The bowl-shaped foot of a serving robot's ABS shell has to be held down from inside, where no screw shows, by four of these pieces. At each place, measured from the robot's axis, a threaded M4 pillar ends at 125 mm radius, level with the top of a plastic collar that begins at 138 mm; the bowl's 3 mm wall begins 2.2 mm above the collar, on a sponge seal; its outer face, carried down to the collar's top, is at 163 mm radius, leans outward by about 43 degrees from upright, and is 175 mm in radius 13 mm higher up. The shell is screwed to the frame higher up as well, so each piece holds only about 10 N; it stays on the shell when that is taken off, and 4,000 are needed a year.

To stay on the shell and show nothing outside, the cleat is bonded to the bowl. ABS on ABS bonds well and moves alike with heat.

It is a 3 mm strip, 16 mm wide, with one bend. The flat leg lies on pillar and collar and has a 4.5 mm hole over the thread, 9 mm from its end. The other leg follows the inside of the bowl for about 20 mm, which gives some 300 mm² of bond for 10 N.

The strip is flat across its width and the bowl is round, so its edges come 0.14 mm nearer to the wall than its middle. The glue gap is 0.2 mm wide on purpose, at the middle of the strip's width. The bowl curves upward too, which adds another 0.2 mm halfway up the leg. So the gap runs from about 0.05 to 0.4 mm: a methacrylate adhesive fills that, a thin solvent cement does not.

Lifting with 10 N bends the flat leg by 0.4 N m at the screw hole, about 23 MPa. ABS bears that, but not several times as much.

A routed strip, bent hot over a 3 mm radius, needs no mould. A laser would melt the edges of ABS and give off hydrogen cyanide.

The model, in CadQuery:

```python
"""Cleat."""

import math
import cadquery as cq

WALL = 3
COLLAR_TOP = 469
HEIGHT, LOOP_R, LOOP_MID = 1200, 250, 860
BOWL_H, BOWL_FULL, ARCH_FULL = 440, 2.9, 3.5  # the egg's lower half-axis, and how full it is below and above its widest ring
LOOP_HALF, LOOP_EDGE = 136, 16  # half the loop's depth; how tightly its rims round off
UPRIGHT_SWELL = 0.4  # the uprights are this much flatter in plan than a circle
FLAT_ZS, SWELL_ZS, UPRIGHT_LEAD = (570, 745), (690, 890), 70  # where the round bowl runs into the flat loop, and how much sooner at the uprights
SEAM_RISE, SEAM_RUN = 0.006, 55  # the skin rises toward the seam, so that each shell has 1 degree of draft there
LINING_X = 212
CLEAR = {2.5: 2.9, 3: 3.4, 4: 4.5, 5: 5.5, 6: 6.6, 8: 9}  # ISO 273 medium clearance holes
CLEAT_R, CLEAT_ANGLES, CLEAT_W, CLEAT_TAIL = 125, (70, 110, -70, -110), 16, 9


def around(radius, *angles):
    """Points on a circle, at angles from the front toward the left side."""
    return [(-radius * math.cos(math.radians(a)), -radius * math.sin(math.radians(a))) for a in angles]


def folded(path, thickness, width):
    """Sheet bent once along a middle line (x, z), flat at first and then up, width along y, with an inside radius of one thickness."""
    (start_x, z), (knee_x, _), (end_x, end_z) = path
    half = thickness / 2
    bend = math.atan2(end_z - z, end_x - knee_x)
    miter = half * math.tan(bend / 2)
    across_x, across_z = -half * math.sin(bend), half * math.cos(bend)
    outside, inside = (knee_x + miter, z - half), (knee_x - miter, z + half)
    return (
        cq.Workplane("XZ")
        .polyline([
            (start_x, z - half),
            outside,
            (end_x - across_x, end_z - across_z),
            (end_x + across_x, end_z + across_z),
            inside,
            (start_x, z + half),
        ])
        .close()
        .extrude(width / 2, both=True)
        .edges("|Y").edges(cq.selectors.NearestToPointSelector((outside[0], 0, outside[1])))
        .fillet(2 * thickness)
        .edges("|Y").edges(cq.selectors.NearestToPointSelector((inside[0], 0, inside[1])))
        .fillet(thickness)
    )


def ease(z, start, end):
    t = min(max((z - start) / (end - start), 0), 1)
    return t * t * (3 - 2 * t)


def loop_level(x, y, z):
    """1 on the loop's skin, less inside: an egg, pressed flat from both sides above the bowl."""
    full, half_axis = (ARCH_FULL, (HEIGHT - LOOP_MID) / (1 + SEAM_RISE)) if z > LOOP_MID else (BOWL_FULL, BOWL_H)
    lead = UPRIGHT_LEAD * (x / LINING_X) ** 2
    radius = math.hypot(x * (1 + SEAM_RISE), y / (1 + UPRIGHT_SWELL * ease(z + 2 * lead, *SWELL_ZS)))
    egg = ((radius / LOOP_R) ** full + (abs(z - LOOP_MID) / half_axis) ** full) ** (1 / full) - SEAM_RISE * (1 - math.tanh(abs(y) / SEAM_RUN))
    return (egg ** LOOP_EDGE + (abs(y) / LOOP_HALF * ease(z + lead, *FLAT_ZS)) ** LOOP_EDGE) ** (1 / LOOP_EDGE)


def loop_point(start, way, inset=0):
    """Where a line from inside meets the skin, moved in by inset; and the skin's normal there."""
    near, far = 0, 500
    for _ in range(32):
        step = (near + far) / 2
        at = [s + w * step for s, w in zip(start, way)]
        near, far = (step, far) if loop_level(*at) < 1 else (near, step)
    nudged = lambda k, d: loop_level(*(v + d * (i == k) for i, v in enumerate(at)))
    normal = cq.Vector(*(1000 * (nudged(k, 0.01) - nudged(k, -0.01)) for k in range(3))).normalized()
    return cq.Vector(*at) - normal * inset, normal


def cleat_path():
    """Middle line of a cleat: flat on the collar, then up along the inside of the bowl."""
    (x, y), = around(1, CLEAT_ANGLES[0])
    way = (x, y, 0)
    low, high = (loop_point((0, 0, COLLAR_TOP + rise), way, 1.5 * WALL + 0.2)[0] for rise in (0, 13))
    (low_x, low_z), (high_x, high_z) = ((p.dot(cq.Vector(*way)), p.z) for p in (low, high))
    z = COLLAR_TOP + WALL / 2
    knee = low_x + (high_x - low_x) * (z - low_z) / (high_z - low_z)
    return [(CLEAT_R - CLEAT_TAIL, z), (knee, z), (high_x, high_z)]


def make_cleat():
    """Bonded to the bowl and screwed down on its pillar. The robot's axis is z, x points outward, and z = 0 is the floor, 469 below the collar's top."""
    screw_hole = (
        cq.Workplane("XY", origin=(CLEAT_R, 0, COLLAR_TOP))
        .circle(CLEAR[4] / 2)
        .extrude(WALL)
    )
    return folded(cleat_path(), WALL, CLEAT_W).cut(screw_hole)


result = make_cleat()
```
